- Lower half of a toy submarine's dry middle body. Stations run aft from the nose tip, heights from the centre line, in mm.
- Upper half: meets it at height 0, stations 17.8 to 77; outside radius 16.4 at 25.3 and 72, 16.7 between.
- Nose's seat: 30.5 diameter at 25.3, about 28 at 17.8. Tail: 30 bore at 72, narrowing to about 29.2 wide and 27.2 high at 77.
- Circuit board: stands across, 25.8 wide, 24.6 high over its flats, 0.8 thick, aft face at 20.2.
- Battery: three 10.4 cells in a triangle, stations 21.9 to 38.4, lower axes at −5.6, with a 2 thick foam pad aft.
- Ballast: 18.6 g, underside at −8.8; 2 × 10 tapping screws at 45.4 (7 each side) and 69, reaching down to −12.8.
- Vertical duct: 17 outside, axis at 55.6, foot at −12.6; water passes below.
- Upper half's screw pillar: 4.7 diameter, comes out at 43.1, down to −16.15.
- Trim shims outside: 8.8 wide, up to −16.
- Keel: separate hollow strip outside that holds the shims, 11.4 wide (9.2 inside), down to −19.5, aft end at 49; a rib at 26.2 locates it.
- 5 kPa in use, 10 kPa on test.
- 100,000 a year.

Almost everything inside drops in from above, so the piece is injection-moulded in ABS and parted at the seam. ABS also cements well to its neighbours. At 10 kPa the 1.3 mm wall sees only 0.01 × 16.7 / 1.3 = 0.13 MPa.

A tongue 1.5 mm high stands inside the seam and runs on into both spigots, which lengthens the leak path. Two cradles carry the cells. Ramped stops 17.8 mm apart squeeze the foam from 2 to 1.3 mm, so the pack can't rattle.

The ballast bosses have blind 1.6 mm pilots ending at −13.4, inside the skin, so the screws open no leak. A collar laps the pillar by 3.5 mm and can be cemented from outside. Over the shims the bottom is flat, at −15.95.

Under the duct, 1.2 mm bars with slots of up to 2.8 mm let water through.

CAD program (CadQuery, mm):

```python
"""Lower hull."""

import math

import cadquery as cq

GLUE = 0.05  # bond line
DRAFT, JOINT_DRAFT = 1, 0.6  # degrees, on hidden walls and on the faces of the ring joints
RIB = 1.0  # ribs and boss walls
LEAD_IN = 0.3
LINE_W, LINE_D = 0.35, 0.18  # panel lines
CLOCK_W, CLOCK_L = 1.2, 1.4  # the notches that clock nose, tail and duct; each lug is 2 x GLUE narrower
WALL = 1.3
NOSE_JOINT, TAIL_JOINT = 25.3, 72
JOINT_R, HULL_R, TAIL_R = 16.4, 16.7, 16.4
HULL_RINGS = (29.3, 43.2, 58.6)
HULL_LINE = [(NOSE_JOINT, JOINT_R), (HULL_RINGS[0], HULL_R), (HULL_RINGS[2], HULL_R), (TAIL_JOINT, TAIL_R)]
NOSE_SPIGOT, TAIL_SPIGOT, SPIGOT_WALL = 7.5, 5, 1.1
HULL_ENDS = (NOSE_JOINT - NOSE_SPIGOT, TAIL_JOINT + TAIL_SPIGOT)
LIP_Y, FORE_LIP_Y, AFT_LIP_Y, LIP_H = 13.7, 11.9, 12.3, 1.5  # tongue inside the seam and in the two spigots
KEEL_LOCATOR = 26.2  # rib on the hull inside the keel
NOSE_RINGS = (2.7, 12.8)
NOSE_LINE = [(0, 2.5), (1, 4.5), (NOSE_RINGS[0], 6.7), (5.4, 9.3), (9, 11.8), (NOSE_RINGS[1], 13.7), (19, 15.5), (NOSE_JOINT, JOINT_R)]
SHAFT_Y, TAIL_END = 8.8, 112.3
TAIL_LINE = [(TAIL_JOINT, 0, TAIL_R), (81, 1.8, 13.9), (91, 4, 10.8), (101, 6.3, 6.9), (TAIL_END, SHAFT_Y, 1.9)]  # station, centre, radius
TAIL_WALL = 1.4  # measured across the boat
DECK_Z, KEEL_Z, STRIP_W, STRIP_WALL, STRIP_DRAFT = 19.3, -19.5, 11.4, 1.1, 1.5
KEEL_END, KEEL_R, KEEL_SLOTS = 66.3, 2.3, 13.2
SPINE_W, SPINE_H = 1.6, 1.1  # the bar that ties the feet of the grille's fins
DUCT_X, DUCT_D = 55.6, 15
DUCT_MOUTH = 14.9
BAR_PITCH, BAR_T = 4, 1.2
DUCT_END, DUCT_OD = 12.6, 17
COLLAR_H = 3.3
SHIM_X = (27.1, 47.7)
SHIM_W = 8.8
SHIM_T = 0.4
SHIM_MOST = 6
SHIM_Z = KEEL_Z + STRIP_WALL
HULL_FLAT = SHIM_Z + SHIM_MOST * SHIM_T + 0.05  # the hull's bottom over the shims
PILLAR_X = 43.1
PILLAR_D = 4.7
PILLAR_DRAFT = 0.6
PILLAR_TIP = HULL_FLAT - 0.2
PILLAR_LAP = 3.5
SCREW_PILOT = 1.6
CELL_D, CELL_L, PACK_END = 10.4, 16, 0.25  # CELL_D: over the sleeve, +-0.15; PACK_END: series tabs, insulator and sleeve at each end
PACK_L, PACK_X, PACK_Z = CELL_L + 2 * PACK_END, 21.9, -5.6  # the length varies by +-0.3; PACK_Z: the two lower cells
CRADLES, CRADLE_PLAY = (27, 34.5), 0.3
PACK_STOP_Y = 7.8
PACK_STOP_Z = -0.5
STOP_T, STOP_W, STOP_RAMP = 1.4, 4, (0.9, 2)  # STOP_RAMP: the lead-in on each stop, across and down
END_PAD_T = 2
END_PAD_SQUEEZE = 0.7
BAY_END = PACK_X + PACK_L + END_PAD_T - END_PAD_SQUEEZE
BALLAST_Z = -8.8
BALLAST_COUNT = 3
BALLAST_T = 2  # narrow strip to EN 10140, +-0.04
BALLAST_SCREWS = [(45.4, -7), (45.4, 7), (69, 0)]
BALLAST_SCREW_L = 10
BALLAST_BOSS = 4
BALLAST_TOP = BALLAST_Z + BALLAST_COUNT * BALLAST_T
BOARD_X = 20.2
BOARD_FLATS = 24.6
BOARD_T = 0.8
BOARD_RIM, BOARD_PLAY = 1, 0.1  # the rim that stands in the shells' slots
FAR = 60
BOTH = (1, -1)


def slope(length, angle=DRAFT):
    return length * math.tan(math.radians(angle))


def block(x=(-FAR, 3 * FAR), y=(-FAR, FAR), z=(-FAR, FAR)):
    """A box between limits."""
    (x0, x1), (y0, y1), (z0, z1) = sorted(x), sorted(y), sorted(z)
    return cq.Workplane("XY", origin=(x0, y0, z0)).box(x1 - x0, y1 - y0, z1 - z0, centered=False)


def about(middle, width):
    return middle - width / 2, middle + width / 2


def turned(outline, axis="Z", at=(0, 0, 0)):
    """A solid of revolution from corners (radius, position along the axis), closed along the axis."""
    corners = [(0, outline[0][1]), *outline, (0, outline[-1][1])]
    if axis == "Z":
        solid = cq.Workplane("XZ").polyline(corners).close().revolve(360, (0, 0, 0), (0, 1, 0))
    else:
        solid = cq.Workplane("XY").polyline([p[::-1] for p in corners]).close().revolve(360, (0, 0, 0), (1, 0, 0))
    return solid.translate(at)


def peg(d, start, end, at=(0, 0, 0)):
    """A round of diameter d at start that widens toward end."""
    return turned([(d / 2, start), (d / 2 + slope(abs(end - start)), end)], at=at)


def rib(x, length, width, tip, root, y=0, draft=DRAFT):
    """A drafted rib standing along Z, length by width at its tip."""
    grow = 2 * slope(abs(root - tip), draft)
    return (
        cq.Workplane("XY", origin=(x, y, tip))
        .rect(length, width)
        .workplane(offset=root - tip)
        .rect(length + grow, width + grow)
        .loft(ruled=True)
    )


def drafted_span(fore, aft):
    """All that lies between two stations, narrowing from the seam down."""
    less = slope(FAR, JOINT_DRAFT)
    return (
        cq.Workplane("XZ")
        .polyline([(fore, 0), (aft, 0), (aft - less, -FAR), (fore + less, -FAR)])
        .close()
        .extrude(FAR, both=True)
    )


def nose_curve(inset):
    """The nose's meridian, moved inward by inset."""
    curve = cq.Edge.makeSpline([cq.Vector(*p) for p in NOSE_LINE])
    points = [curve.positionAt(k / 10) + curve.tangentAt(k / 10).cross(cq.Vector(0, 0, 1)) * inset for k in range(10)]
    return cq.Edge.makeSpline([*points, cq.Vector(NOSE_JOINT, JOINT_R - inset)])


def nose_radius(x, inset):
    aft = nose_curve(inset).intersect(block(x=(x, FAR)).val())
    return min(aft.Vertices(), key=lambda v: v.X).Y


def hull_body(inset=0):
    """The middle body, between the two ring joints."""
    return turned([(r - inset, x) for x, r in HULL_LINE], "X")


def tail_section(x):
    """Centre and radius of one tail cone, on the smooth curve through TAIL_LINE."""
    weights = [math.prod((x - other[0]) / (row[0] - other[0]) for other in TAIL_LINE if other is not row) for row in TAIL_LINE]
    return [sum(w * row[k] for w, row in zip(weights, TAIL_LINE)) for k in (1, 2)]


def twin_cones(stations, inset):
    sections = []
    for x in stations:
        centre, radius = tail_section(max(x, TAIL_JOINT))
        sections.append(cq.Workplane("YZ", origin=(x, 0, 0)).moveTo(centre, 0).circle(radius - inset).val())
    half = cq.Workplane(obj=cq.Solid.makeLoft(sections, True)).intersect(block(y=(0, FAR)))
    return half.union(half.mirror("XZ"))


def ring_line(x):
    """The cutter of a panel line round the boat."""
    r = HULL_R - LINE_D
    return (
        cq.Workplane("XY")
        .polyline([(x - LINE_W, r + 2 * LINE_D), (x, r), (x + LINE_W, r + 2 * LINE_D)])
        .close()
        .revolve(360, (0, 0, 0), (1, 0, 0))
    )


def nose_seat(x):
    """Radius of the cone inside the nose that takes the hull's front spigot."""
    front = NOSE_JOINT - NOSE_SPIGOT
    r0, r1 = nose_radius(front, WALL) + 0.1, JOINT_R - WALL + 0.15
    return r0 + (r1 - r0) * (x - front) / NOSE_SPIGOT


def fore_spigot(inset=0, end=NOSE_JOINT):
    return turned([(nose_seat(x) - GLUE - inset, x) for x in (NOSE_JOINT - NOSE_SPIGOT, end)], "X")


def aft_spigot(inset=0, start=TAIL_JOINT):
    """It has the form of the tail's inside, and is round ahead of the joint."""
    stations = sorted({start, TAIL_JOINT, TAIL_JOINT + TAIL_SPIGOT / 2, TAIL_JOINT + TAIL_SPIGOT})
    return twin_cones(stations, TAIL_WALL + GLUE + inset)


def pillar_radius(z):
    return PILLAR_D / 2 + slope(z - PILLAR_TIP, PILLAR_DRAFT)


def grille_slots():
    """Fore and aft edge of each of the four slots under the duct."""
    return [about(DUCT_X + (k + 0.5) * BAR_PITCH, BAR_PITCH - BAR_T) for k in (-2, -1, 0, 1)]


def hull_shell():
    """Wall, spigots, duct mouth, locating rib and the board's slot."""
    inside, duct = hull_body(WALL / 2), (DUCT_X, 0, 0)
    seat = DUCT_OD + 2 * slope(COLLAR_H) + 2 * GLUE
    front, back, flat = BOARD_X - BOARD_T - BOARD_PLAY, BOARD_X + BOARD_PLAY, BOARD_FLATS / 2
    shell = (
        hull_body()
        .intersect(drafted_span(NOSE_JOINT, TAIL_JOINT - 2 * GLUE))  # clears the gate's scar on the tail's rim
        .union(fore_spigot(0, NOSE_JOINT + WALL / 2))
        .union(aft_spigot(0, TAIL_JOINT - WALL / 2))
        .intersect(drafted_span(*HULL_ENDS))
        .cut(hull_body(WALL).intersect(drafted_span(NOSE_JOINT + WALL, TAIL_JOINT - WALL)))
        .cut(fore_spigot(SPIGOT_WALL, NOSE_JOINT + 2 * WALL))
        .cut(aft_spigot(SPIGOT_WALL, TAIL_JOINT - 2 * WALL))
    )
    for x in HULL_RINGS:
        shell = shell.cut(ring_line(x))
    # collar that takes the duct
    rim, floor = COLLAR_H - DUCT_END, -DUCT_END
    shell = shell.union(peg(seat + 2 * RIB, rim, -DECK_Z, at=duct).intersect(inside))
    shell = shell.cut(turned([(seat / 2 + LEAD_IN, rim), (seat / 2, rim - LEAD_IN), (seat / 2 - slope(COLLAR_H), floor)], at=duct))
    # the duct's mouth, with three bars across it
    mouth = peg(DUCT_MOUTH, -HULL_R - 1, floor, at=duct)
    for k in (-1, 0, 1):
        mouth = mouth.cut(block(x=about(DUCT_X + k * BAR_PITCH, BAR_T)).cut(hull_body(WALL + 0.2)))
    shell = shell.cut(mouth)
    # rib that locates the keel
    shell = shell.union(rib(KEEL_LOCATOR, RIB, STRIP_W - 2 * STRIP_WALL - 0.1, -(DECK_Z - STRIP_WALL - 0.6), -14).cut(inside))
    # slot for the board's rim, with a floor that keys its flat
    edge = [(0, flat + 0.15), (0, flat - BOARD_RIM + LEAD_IN), (LEAD_IN, flat - BOARD_RIM)]
    slot = (
        cq.Workplane("XZ")
        .polyline([(front - dx, -z) for dx, z in edge] + [(back + dx, -z) for dx, z in edge[::-1]])
        .close()
        .extrude(FAR, both=True)
    )
    ledges = block(x=(front - RIB, back + RIB), z=(-(flat - BOARD_RIM), -FAR))
    return shell.union(ledges.cut(slot).intersect(fore_spigot(SPIGOT_WALL / 2)))


def spine_strip():
    """The grille's spine and all that lies above it."""
    return rib(DUCT_X, FAR, SPINE_W, KEEL_Z - 2, 0)


def strip_body(fore):
    """The form of the keel aft of a station, before the hull is cut from it."""
    root = -8
    return (
        cq.Workplane("XZ")
        .moveTo(fore, KEEL_Z)
        .lineTo(KEEL_END - KEEL_R, KEEL_Z)
        .tangentArcPoint((KEEL_END, KEEL_Z + KEEL_R), relative=False)
        .lineTo(KEEL_END + 0.3, root)
        .lineTo(fore, root)
        .close()
        .extrude(STRIP_W, both=True)
        .intersect(rib(DUCT_X, FAR, STRIP_W - 2 * slope(1, STRIP_DRAFT), KEEL_Z - 1, root + 1, draft=STRIP_DRAFT))
    )


def keel_grille():
    """The aft end of the keel: three fins under the hull's bars, a spine along their feet and a block that is cored from below."""
    first, last = grille_slots()[0][1], DUCT_X + KEEL_SLOTS / 2
    grille = strip_body(first - RIB).cut(hull_body(WALL + 0.2))
    for k, (fore, aft) in enumerate(grille_slots()):
        plan, top = ((fore + min(aft, last)) / 2, min(aft, last) - fore, FAR), -DUCT_END - RIB
        slot = rib(*plan, top, KEEL_Z - 1, draft=JOINT_DRAFT)
        if k:
            over_spine = rib(*plan, KEEL_Z + SPINE_H, top, draft=JOINT_DRAFT)
            grille = grille.cut(slot.cut(spine_strip())).cut(over_spine.intersect(spine_strip()))
        else:
            grille = grille.cut(slot)
    return grille.cut(rib((last + KEEL_END) / 2, KEEL_END - last - 2 * STRIP_WALL, STRIP_W - 2 * STRIP_WALL - 0.2, 0.1 - HULL_R, KEEL_Z))


def pack_stop(x, way, y):
    """A stop whose face stands at x, level with the bottom of the cells, with a ramp above it; it lies ahead (-1) or aft (1) of that face."""
    (across, down), face = STOP_RAMP, x + way * slope(PACK_STOP_Z - PACK_Z + CELL_D / 2, JOINT_DRAFT)
    ramp = (
        cq.Workplane("XZ")
        .polyline([(face - way * across, PACK_STOP_Z - 2 * down), (face + way * across, PACK_STOP_Z), (face - way * across, PACK_STOP_Z)])
        .close()
        .extrude(FAR, both=True)
    )
    return rib(face + way * STOP_T / 2, STOP_T, STOP_W, PACK_STOP_Z, KEEL_Z, y, JOINT_DRAFT).cut(ramp)


inside, pillar, between = hull_body(WALL / 2), (PILLAR_X, 0, 0), rib(DUCT_X, 2 * FAR, 2 * LIP_Y, KEEL_Z, FAR)
bay, collar = (SHIM_X[0] - 0.1, DUCT_X - KEEL_SLOTS / 2), HULL_FLAT + PILLAR_LAP
bed = (
    cq.Workplane("YZ", origin=(PACK_X, 0, PACK_Z + CRADLE_PLAY / 2))
    .slot2D(2 * CELL_D + CRADLE_PLAY, CELL_D + CRADLE_PLAY)
    .extrude(PACK_L)
)
hull = hull_shell().union(keel_grille())

# tongue inside the seam, from the board to the end of the aft spigot
span = (NOSE_JOINT + WALL, TAIL_JOINT - WALL)
hull = hull.union(inside.intersect(block(x=span, z=(-FAR, 0))).cut(between))
hull = hull.union(hull_body(WALL + GLUE).intersect(block(x=(span[0] + 0.1, span[1] - 0.1), z=(0, LIP_H))).cut(between))
for spigot, lip, end, run in (
    (fore_spigot, FORE_LIP_Y, NOSE_JOINT + 2 * WALL, (BOARD_X + 0.5, span[0] + RIB)),
    (aft_spigot, AFT_LIP_Y, TAIL_JOINT - 2 * WALL, (span[1] - RIB, HULL_ENDS[1] - 0.5)),
):
    between = rib(DUCT_X, 2 * FAR, 2 * lip, KEEL_Z, FAR)
    for wall in (spigot(SPIGOT_WALL / 2, end), inside.intersect(block(x=span))):
        hull = hull.union(wall.intersect(block(x=run, z=(-FAR, 0))).cut(between))
    hull = hull.union(spigot(SPIGOT_WALL + GLUE, end).intersect(block(x=run, z=(0, LIP_H))).cut(between))

# notches for the lugs of nose and tail, and the lug that clocks the duct
for x in ((0, BOARD_X - BOARD_T), about(HULL_ENDS[1], 2 * CLOCK_L)):
    hull = hull.cut(block(x=x, y=about(0, CLOCK_W), z=(-FAR, 0)))
hull = hull.union(
    block(
        x=(DUCT_X + DUCT_D / 2 + 0.1, DUCT_X + DUCT_OD / 2 + RIB / 2),
        y=about(0, CLOCK_W - 2 * GLUE),
        z=(-DUCT_END - 0.5, CLOCK_L - DUCT_END - 0.3),
    )
)

# flat bottom over the trim shims
hull = hull.union(block(x=(span[0] - 0.5, DUCT_X - DUCT_OD / 2), z=(-FAR, HULL_FLAT + WALL)).intersect(inside))
hull = hull.cut(block(x=bay, y=about(0, SHIM_W + 0.2), z=(-FAR, HULL_FLAT)))

# collar round the pillar
r0, r1 = pillar_radius(HULL_FLAT) + GLUE, pillar_radius(collar) + GLUE
hull = hull.union(peg(2 * (r1 + RIB), collar, HULL_FLAT + WALL / 2, at=pillar))
hull = hull.cut(turned([(r0 + LEAD_IN, HULL_FLAT), (r0, HULL_FLAT + LEAD_IN), (r1, collar - 0.5), (r1 + 0.5, collar)], at=pillar))

# the battery's cradles and its stops at both ends
for x in CRADLES:
    hull = hull.union(rib(x, RIB, FAR, PACK_Z - 1.5, KEEL_Z).intersect(inside).cut(bed))
for side in BOTH:
    hull = hull.union(pack_stop(PACK_X, -1, side * (PACK_STOP_Y + STOP_W / 2)).intersect(fore_spigot(SPIGOT_WALL / 2)))
    hull = hull.union(pack_stop(BAY_END, 1, side * CELL_D / 2).intersect(inside))

# bosses for the ballast's screws
r, floor = SCREW_PILOT / 2, BALLAST_TOP - BALLAST_SCREW_L - 0.6
for x, y in BALLAST_SCREWS:
    hull = hull.union(peg(BALLAST_BOSS, BALLAST_Z, KEEL_Z, at=(x, y, 0)).intersect(inside))
    hull = hull.cut(turned([(r - 0.05, floor), (r, BALLAST_Z - 0.4), (r + LEAD_IN, BALLAST_Z)], at=(x, y, 0)))

result = hull
```
